The rod of a hanging air cylinder carries a gripping head for glass sheets; 60 a year are needed. From its lower end as datum, the head's socket takes the first 45 mm in a 32.2 mm bore. The piston's 32.05 mm socket takes the last 10 mm, and its floor lies at 1,365 mm. Each socket has a 17 mm hole in its floor for an M16 screw. Between them the rod slides 1,000 mm through a seal and guide ring for 32 mm. The pull reaches 4.2 kN. An upright sheet hangs 170 mm in front and bends the rod with 330 N m, coming and going with every sheet. With the head fully up, only 45 to 70 mm stays in reach for holding the rod while its screws are tightened.

Bending rules: 330 N m in a 32 mm rod gives about 105 MPa, while 4.2 kN of pull adds only 5. The bending repeats with every upright sheet, and hard chrome lowers a steel's fatigue strength, so I choose quenched and tempered 42CrMo4.

The rod keeps one diameter from end to end, with no shoulder to concentrate stress. Bar is cut to 1,365 mm and ground centreless to 31.90 mm. Chrome 0.03 mm thick brings it to 31.96, a running fit in the guide ring. Both ends are tapped M16, 28 mm deep, and have 1 mm chamfers to lead through the seal.

For holding it, an 8 mm cross hole sits at 57.5 mm, in the middle of the open gap, and takes a pin spanner. It runs left to right, so it lies along the neutral axis of the forward bending and costs almost no strength.

The model, in CadQuery:

```python
"""Piston rod."""

import cadquery as cq

PITCH = {16: 2}
THICK = 20
RUN_PLAY = 0.04  # a journal under its bush
FINGER = 25  # the gap that crushes no finger, ISO 13854
ROD_D = 32
CHROME = 0.03
ROD_GROUND = ROD_D - RUN_PLAY - 2 * CHROME
MOUTH_Z, TOP_CAP_Z = 1636, 2927
SPIGOT_H = 8
CUSHION_T = 5
CUSHION_SUNK = 2
PISTON_H = 40
PISTON_SOCKET = 10
PISTON_Z = TOP_CAP_Z - SPIGOT_H - CUSHION_T + CUSHION_SUNK - PISTON_H
ROD_TAP, ROD_HOLE = 28, 8
CATCH_H = 45
FLANGE_Z = MOUTH_Z - CATCH_H - FINGER - THICK
SOCKET_DEPTH = 45
ROD_Z = FLANGE_Z + THICK - SOCKET_DEPTH
ROD_L = PISTON_Z + PISTON_SOCKET - ROD_Z
ROD_HOLE_Z = SOCKET_DEPTH + FINGER / 2


def core(d):
    """The tap drill of a thread."""
    return d - PITCH[d]


def tapped(d, depth):
    """A tapped hole up from the origin, that ends in the drill's point."""
    drilled = depth + 3 * PITCH[d]
    return (
        cq.Workplane("XZ")
        .polyline([
            (0, 0),
            (d / 2, 0),
            (d / 2, depth),
            (core(d) / 2, depth),
            (core(d) / 2, drilled),
            (0, drilled + 0.3 * core(d)),
        ])
        .close()
        .revolve(360, (0, 0), (0, 1))
    )


rod = cq.Workplane("XY").circle(ROD_GROUND / 2).extrude(ROD_L).edges("%CIRCLE").chamfer(1)

for way in (1, -1):  # a pin spanner holds the rod here while its screws are tightened
    side = cq.Plane(origin=(way * ROD_D / 2, 0, ROD_HOLE_Z), xDir=(0, 1, 0), normal=(way, 0, 0))
    rod = rod.copyWorkplane(cq.Workplane(side)).cskHole(ROD_HOLE, ROD_HOLE + 2, 90, depth=ROD_D / 2)

tap = tapped(16, ROD_TAP)
rod = rod.cut(tap).cut(tap.mirror("XY").translate((0, 0, ROD_L)))

result = rod
```
